The steel gear pins of a servo, ground to 1.5 mm, end in moulded nylon bosses 5 mm across, and at stall the worst pin end pushes sideways with about 105 N. Design the piece that holds a pin end in its boss: it may go 1.8 mm deep, must leave at least 0.7 mm of nylon round it, and a greased gear turns against its exposed face. Each servo has three such places, so 150,000 are needed a year, and the pins are slid in by hand.

Straight in the nylon, a pin end would bear with 105 / (1.5 × 1.5) ≈ 47 MPa and slowly work its hole wide. A bush 3 mm across and 1.5 mm long halves that to 23 MPa and leaves 1 mm of nylon round it.

Brass C360 turns fast from bar and makes a good running face for the gear. The outside is knurled and 0.04 mm larger than its 3 mm socket, so it presses in and stays. Both outer edges are broken by 0.1 mm, which starts it in its socket.

The bore is drilled and reamed to 1.51 mm. With 0.01 mm of play the pin slides in by hand yet adds little to the gears' lost motion. A countersink at the exposed end, 0.2 mm wide, guides the pin in.

CAD program (CadQuery, mm):

```python
"""Pin bush."""

import cadquery as cq

PRESS = 0.04
BREAK = 0.1
PIN_D = 1.5
BUSH_BORE = PIN_D + 0.01
BUSH_D, BUSH_L = 3, 1.5  # knurled outside

bush = (
    cq.Workplane("XY")
    .circle((BUSH_D + PRESS) / 2)
    .extrude(BUSH_L)
    .edges("%CIRCLE")
    .chamfer(BREAK)
    .faces(">Z")
    .workplane(origin=(0, 0, BUSH_L))
    .cskHole(BUSH_BORE, BUSH_BORE + 4 * BREAK, 90)
)

result = bush
```
